- The outer ring of a small motor's rotor. It holds the magnets against centrifugal force and closes their magnetic circuit.
- Datum: the ring's upper end, where it meets a cap's shoulder; depths downward, mm.
- Fourteen magnets, alternating poles, 0.87 g each, sit inside from 2 to 17 deep. Their outer faces lie on a 34.06 diameter. Each is 6.0 wide at mid-thickness.
- The field in the air gap is about 1.18 T.
- The cap's spigot, 34.06 in diameter, enters 3.5 deep and must stay fixed. Fourteen slots in its end, 6.3 wide and 1.5 deep, take the magnets' upper ends and space them.
- The motor's fixed foot lies 19.5 below the datum.
- 14,000 rpm; rain and dust.
- Quantity: 8,000 a year.

Magnetic flux sets the wall, not strength. Half of each pole's flux returns each way round the ring: 1.18 T x 3.0 x 15 mm = 53 µWb. Through a wall of 1.7 mm and a length of 19 mm that gives 1.6 T, below saturation near 2 T.

Mild steel S235 carries this well. The ring is turned from tube, with bore and outside cut in one chucking so that the wall is even and the rotor starts near balance. Paint outside keeps off rust; the bore stays bare for bonding. Rain reaches the bore too, and rust there would creep under the glue. So once the magnets are bonded, the bare steel between them and in the 2 mm below them must be sealed with a thin coat of epoxy.

The bore is 34.1 mm, which leaves 0.02 mm a side for glue at magnets and spigot. The ring runs 2 mm past the magnets at both ends, which adds section for the flux, and stops 0.5 mm above the fixed foot. At 14,000 rpm the ring's own mass and the magnets stretch it with only about 8 N/mm². Chamfers of 0.3 mm lead the spigot and magnets in.

The model, in build123d:

```python
"""Rotor flux ring. z points up from the underside of the motor's fixed foot; the datum, the ring's upper end, is at z = 23.5."""

from build123d import *

STATOR_D = 31
AIR_GAP = 0.25
MAGNET_T = 1.3
BELL_D, RING_Z, RING_TOP = 37.5, 4.5, 23.5
RING_BORE = STATOR_D + 2 * (AIR_GAP + MAGNET_T)
LEAD_IN = 0.3


def turned(profile):
    """Draws a half section, given as (radius, height), to be revolved about z."""
    with BuildSketch(Plane.XZ) as sketch:
        Polygon(*profile, align=None)
    return sketch.sketch


bore, rim, c = RING_BORE / 2, BELL_D / 2, LEAD_IN
section = turned([(bore + c, RING_Z), (rim - c, RING_Z), (rim, RING_Z + c), (rim, RING_TOP), (bore + c, RING_TOP), (bore, RING_TOP - c), (bore, RING_Z + c)])
with BuildPart() as part:
    revolve(section, Axis.Z)

result = part.part
```
